If power fails, a firefighter must still be able to raise or lower the nozzle by hand. Your part is what he turns.

It goes on a 12 mm worm shaft that stands 36 mm out of the gear case, with the case as zero. The first 8.2 mm is taken by a cap and its screw heads, which stand still. The shaft has a flat, 1 mm deep and 10 mm long, centred at 18 mm. The gear ratio is 55:1 and about 44 % efficient. The nozzle's weight needs about 16 N m at the gear wheel, and more with the friction of the seals and of the motor, which turns too. In normal use the motor spins the shaft at 110 rpm with people near, so the part must have nothing that hooks a glove. Wet gloves, hot surroundings. One on each robot, 20 a year.

The effort is small: 16 / 55 / 0.44 = 0.66 N m, so no crank is needed, and a crank would hook a glove while the motor runs. A round knob 50 mm across asks for only 0.66 / 0.025 = 26 N at the rim, which leaves a hand's strength for the friction of seals and motor.

Six flutes, each 5 mm deep and cut with a 14 mm cutter, give wet gloves a hold. The rim's edges are rounded by 3 and 5 mm. Flutes cut straight into a round rim would meet it in sharp corners of about 99°, which can catch a glove while the motor runs. So between the flutes the rim is rounded by 7.9 mm, in one curve from flute to flute. That is more than the 5 mm of its edge, so the rounds of both edges run on through the flutes, and the rim has no sharp edge.

The knob is 24 mm long and fills the shaft from 12 mm to its end, which leaves 3.8 mm to the screw heads. Its inner half is a 30 mm hub. There an M6 set screw, 6 mm from the hub's end, lands in the middle of the shaft's flat, where it drives the shaft and holds the knob on.

It is turned from 6061 bar, bored 12.05 mm for a sliding fit, then fluted and rounded on the mill and polished.

The part in CadQuery (millimetres):

```python
"""Hand knob. z = 0 is the hub's end, 12 mm out from the gear case; z points away from the case."""

from math import cos, radians, sin
import cadquery as cq


def polar(r, angle):
    return r * cos(radians(angle)), r * sin(radians(angle))


HUB_D, HUB_LENGTH = 30, 12
RIM_LENGTH = 12
BORE_D = 12.05
EDGE = 0.5
KNOB_R, KNOB_FLUTE_AT, KNOB_FLUTE_R = 25, 27, 7
KNOB_ROUNDS = (3, 5)  # of the rim's edges, toward the case and away from it
HAND_SCREW_Z = 6


def knob_plan(plane):
    """The rim's outline: six flutes and the lobes between them, which run into each other without a corner."""
    reach = KNOB_R + KNOB_FLUTE_R
    lobe_at = (reach ** 2 - KNOB_FLUTE_AT ** 2) / 2 / (reach - KNOB_FLUTE_AT * cos(radians(30)))

    def meet(lobe, flute):
        """Where the lobe and the flute at these angles touch."""
        a, b = cq.Vector(*polar(KNOB_FLUTE_AT, flute)), cq.Vector(*polar(lobe_at, lobe))
        p = a + (b - a) * (KNOB_FLUTE_R / (reach - lobe_at))
        return p.x, p.y

    plan = plane.moveTo(*meet(0, -30))
    for angle in range(0, 360, 60):
        plan = (
            plan
            .threePointArc(polar(KNOB_R, angle), meet(angle, angle + 30))
            .threePointArc(polar(KNOB_FLUTE_AT - KNOB_FLUTE_R, angle + 30), meet(angle + 60, angle + 30))
        )
    return plan.close()


rim = (
    knob_plan(cq.Workplane("XY", origin=(0, 0, HUB_LENGTH)))
    .extrude(RIM_LENGTH)
    .faces("<Z").edges().fillet(KNOB_ROUNDS[0])
    .faces(">Z").edges().fillet(KNOB_ROUNDS[1])
)
hub = cq.Workplane("XY").circle(HUB_D / 2).extrude(HUB_LENGTH)
bore = cq.Workplane("XY").circle(BORE_D / 2).extrude(HUB_LENGTH + RIM_LENGTH)
screw = cq.Workplane("YZ", origin=(HUB_D / 2, 0, HAND_SCREW_Z)).circle(6 / 2).extrude(-10)

top = HUB_LENGTH + RIM_LENGTH
result = (
    rim.union(hub)
    .cut(bore)
    # both edges of the hub's end, then the bore's far edge
    .faces("<Z").edges().chamfer(EDGE)
    .faces(">Z").edges(cq.selectors.BoxSelector((-7, -7, top - 1), (7, 7, top + 1), boundingbox=True))
    .chamfer(EDGE)
    .cut(screw)
)
```
